One radio antenna must hang clear of a drone's metal payload case, and this arm carries it. The origin is on the case's upper left edge, seen from the front, level with the antenna; x runs inboard, y rearward, z up. The antenna's axis is at x = −66, and its shoulder comes up to z = 23. Above that it has a 12 mm stem, 26 mm long, with an SMA jack on top that takes an 8 mm plug. It weighs 32 g, hangs down to z = −189 and must not turn or drop at 3 g. The case offers M3 threads in its side wall at y = 18 and 29, z = −12, and two M3 screws come up through its roof 13 mm inboard at y = ±5.5. The aircraft's arm passes overhead at z = 100. Used outdoors; 40 a year.

The antenna pulls with about 1 N at 3 g, so the arm can be light plastic, which also keeps metal away from the antenna. Sintered PA12 suits the shape and the number.

The arm is 22 mm wide and rises from the case's edge to a block round the stem. It is hollowed from the rear to a 3 mm skin, with the edges left as ribs. The case end hooks over the corner: a 3 mm foot lies on the side wall with two screws, and a lip lies on the roof, where two inserts take the screws from below. Held on two faces, it can't peel off.

The stem sits in a 12.5 mm hole, 22 mm deep; its lowest 4 mm stay free and keep the shoulder off the arm. An M3 screw in an insert presses on it from the side, so the antenna neither turns nor drops and can be changed quickly. Above it a 9 mm hole lets the plug down to the jack.

The model, in build123d:

```python
"""Antenna boom.

The origin is on the aircraft's centre line, at the height of its arms' axes; the brief's datum is at (-117, 17, -119), with the axes the same way.
"""

from build123d import *

INSERT3_D = 4
SPIGOT_PLAY = 0.5
COAX_HOLE_D = 9
STEM_D = 12
STEM_L = 22
PINCH_Y = 11
CASE_X = 117
CASE_REAR = 55
CASE_TOP = -119
GUARD_T = 3
BOOM_Y, BOOM_W, BOOM_ANTENNA_X, BOOM_MOUTH, BOOM_TOP = 17, 22, -183, -92, -58
BOOM_SCREWS, BOOM_SCREW_Z = (35, 46), -131
BOOM_LIP_SCREWS = [(-104, BOOM_Y + s * 5.5) for s in (-1, 1)]
TOP = (Align.CENTER, Align.CENTER, Align.MAX)
FLIP = Rot(180, 0, 0)
CUT = Mode.SUBTRACT


def block(xs, ys, zs, mode=Mode.ADD):
    with Locations((min(xs), min(ys), min(zs))):
        Box(*(abs(v[1] - v[0]) for v in (xs, ys, zs)), align=Align.MIN, mode=mode)


def bores(places, d, depth, above=0):
    """Round holes that run down the z axis of each place."""
    with Locations(*[p * Pos(0, 0, above) for p in places]):
        Cylinder(d / 2, depth + above, align=TOP, mode=CUT)


def level(points, z, down=False):
    return [Pos(x, y, z) * (FLIP if down else Location()) for x, y in points]


FRONT = Rot(90, 0, 0)
LEFT = Rot(0, -90, 0)


def boom_screws(x):
    return [Pos(x, y, BOOM_SCREW_Z) * LEFT for y in BOOM_SCREWS]


PINCH = Pos(0, -PINCH_Y, 14) * FRONT  # from the mouth of an antenna's socket


def antenna_socket(mouth):
    bores([mouth * FLIP], STEM_D + SPIGOT_PLAY, STEM_L)
    bores([mouth * FLIP], COAX_HOLE_D, 40)
    bores([mouth * PINCH], INSERT3_D, PINCH_Y)


BOOM_SOCKET = Pos(BOOM_ANTENNA_X, BOOM_Y, BOOM_MOUTH)

x, foot = BOOM_ANTENNA_X, -CASE_X - GUARD_T
with BuildPart() as boom:
    with BuildSketch(Plane.XZ.offset(-BOOM_Y)) as side:
        Polygon((foot, -137), (-CASE_X, -137), (-CASE_X, CASE_TOP), (-97, CASE_TOP), (-97, CASE_TOP + GUARD_T), (-109, -104), (x + 8, BOOM_TOP), (x - 11, BOOM_TOP),
                (x - 11, BOOM_MOUTH), (x + 15, BOOM_MOUTH), align=None)
    extrude(amount=BOOM_W / 2, both=True)
    fillet(boom.edges().filter_by(Axis.Z).group_by(Axis.X)[0], 6)
    block((foot, -CASE_X), (BOOM_Y, CASE_REAR - 3), (-137, CASE_TOP))
    # pocket in the back
    with BuildSketch(Plane.XZ.offset(-BOOM_Y - BOOM_W / 2)):
        Polygon((-122, -129), (-114, -104.5), (x + 14, -66), (x + 14, -87), align=None)
    extrude(amount=BOOM_W - 3, mode=CUT)
    antenna_socket(BOOM_SOCKET)
    bores(boom_screws(foot), 4, GUARD_T)
    bores(level(BOOM_LIP_SCREWS, CASE_TOP, True), INSERT3_D, 6)

result = boom.part
```
